Each of a simulator cockpit's two doors has a flat inner panel that ties hinges, latch and outer skin together. One shape must serve left and right.

Measure x back from the hinge axis and z up from the door's lower edge.
- Two 15 mm aluminium hinge ears, at z = 20 and 260 mm, are welded to the outer face. They are 6061-T6, reach x = 900 mm and taper from 35 mm deep at x = 170 to 20 mm at that end.
- The latch sits at x = 898, z = 490 mm. Its body is 22 mm round with two upright flats 20 mm apart, and a nut holds it from the outer side. That side is covered by the skin before the latch goes in.
- The rear pillar begins at x = 932 mm.
- A bolt on that pillar locks the door during a run. Its keeper, 36 mm wide and 8 mm thick, is welded to the panel's inner face at x = 902, z = 283 mm.
- The door's top is at z = 647 mm at the hinge and rises 30 mm per metre.
- The simulator accelerates sideways at 5 m/s² and tilts by up to 18°, which adds 3 m/s². A 120 kg rider thrown against the door then brings 960 N.
- The platform's payload is limited.
- Four a year.

The ears are welded on, so the panel is aluminium too: 4 mm 6061-T6 sheet, laser-cut and left flat. A flat panel can be turned over, which makes it fit both sides. The ears stand on edge across it and stiffen it against the rider's 960 N. The upper one can bear all of that between hinge and bolt: its stress is highest 600 mm from the hinge, where it is 26 mm deep and sees about 110 MPa, of the 240 at which unwelded 6061-T6 yields.

It runs from x = 65 to 920 mm, 12 mm short of the rear pillar. Its upper edge follows the door's slope, 6 mm below the top.

The latch hole is 22.3 mm round with flats 20.3 mm apart. The flats stop the latch body from turning while its nut is tightened.

That nut lies behind the panel, under the skin. A window of 500 x 280 mm with 40 mm corners lets a hand in; its upper edge is 85 mm below the latch. The window also saves 1.5 kg a door. The upper ear crosses it and is welded on both sides of it. Its margin is least there: within some 30 mm of a weld 6061-T6 yields at about 115 MPa, and at the window's rear edge the rider's 960 N brings up to 90.

The model, in build123d:

```python
"""Door panel, drawn in the cockpit's frame: the hinge axis is at x = -280, the door's lower edge at y = 2155, and y points up."""

from build123d import *

CUT = Mode.SUBTRACT
SHELL_WALL = 5
BELT_Z, BELT_RISE = 2810, 0.03
DOOR_Z = 2155
DOOR_PANEL_T = 4
DOOR_PANEL_X = (-215, 640)
LATCH_AT = (618, 2645)
LATCH_THREAD, LATCH_FLATS = 22, 20  # the usual cut-out of quarter-turn latches: the flats clock the body and a nut holds it


def latch_section(play=0):
    with BuildSketch() as section:
        Circle((LATCH_THREAD + play) / 2)
        Rectangle(LATCH_FLATS + play, 2 * LATCH_THREAD, mode=Mode.INTERSECT)
    return section.sketch


front, rear = DOOR_PANEL_X
with BuildPart() as panel:
    with BuildSketch() as outline:
        Polygon((front, DOOR_Z), (rear, DOOR_Z), *[(x, BELT_Z + BELT_RISE * x - SHELL_WALL - 1) for x in (rear, front)], align=None)
        fillet(outline.vertices(), 3)
        with Locations(LATCH_AT):
            add(latch_section(0.3), mode=CUT)
        with Locations((250, 2420)):
            RectangleRounded(500, 280, 40, mode=CUT)
    extrude(amount=DOOR_PANEL_T)

result = panel.part
```
